This is the rear board of a shallow lid frame on a wooden gift box, and it carries the lid's hinges.

Measure from the middle of its lower edge, on the outer face:
- outside length of the lid: 340 mm, with an end board glued on at a right angle at either end, cut to match yours;
- lid panel: glued on the upper edge, 17 mm up;
- hinge pins: 0.3 mm below the lower edge and 1.5 mm behind the outer face;
- hinge screws: four, 110 and 130 mm either side of the middle, 6.5 mm above the pins. They are 2.2 mm thick and reach 5.7 mm into the wood.

A pull on the lid can put 50 N on the two hinges together. Screw points must stay inside, and the corners must show no end grain. Indoors, unpainted; 50,000 a year.

The hinges measure from their pins, but the drill jig measures from the wood. The pins lie 0.3 mm below the rail, so the pilots go 6.5 - 0.3 = 6.2 mm above its lower edge. That is almost three screw diameters, which is close to the edge, so splitting is to be tested.

The rail is pine, 7 mm thick, which leaves 1.3 mm beyond the screw points. The pilots are 1.3 mm wide, 0.6 of the screw, so the thread still bites. They stop at 5 mm, and the point cuts its own way for the rest. With 50 N over four screws, each takes 12.5 N and bears on the pine with 12.5 / (2.2 x 5.7) = 1 MPa.

Planed strip is sawn at 45 degrees at both ends to hide the end grain. The grain runs lengthwise, which keeps the hinge spacing steady.

The part in CadQuery (millimetres):

```python
"""Back rail."""

import cadquery as cq

LENGTH = 340
HEIGHT = 95
RIM = 75  # height of the joint between body and lid
WALL = 7
PANEL = 3
RAIL_H = HEIGHT - RIM - PANEL
PILOT_D, PILOT_DEPTH = 1.3, 5
HINGE_X = 120
HINGE_GAP = 0.3  # between the rims at the back, so that the lid shuts at the front
LEAF_PITCH = 20
LEAF_ROW = 6.5
LEAF_HOLES = [(side * LEAF_PITCH / 2, LEAF_ROW) for side in (-1, 1)]
HINGE_SCREW_X = [at + x for at in (-HINGE_X, HINGE_X) for x, _ in LEAF_HOLES]
BACK_RAIL = LENGTH, RAIL_H, [(x, LEAF_ROW - HINGE_GAP) for x in HINGE_SCREW_X]


def mitred_board(length, height, pilots):
    """Grain along x, outer face on y = 0."""
    return (
        cq.Workplane("XY")
        .polyline([
            (-length / 2, 0),
            (length / 2, 0),
            (length / 2 - WALL, WALL),
            (-length / 2 + WALL, WALL),
        ])
        .close()
        .extrude(height)
        .copyWorkplane(cq.Workplane("XZ"))
        .pushPoints(pilots)
        .hole(PILOT_D, PILOT_DEPTH)
    )


result = mitred_board(*BACK_RAIL)
```
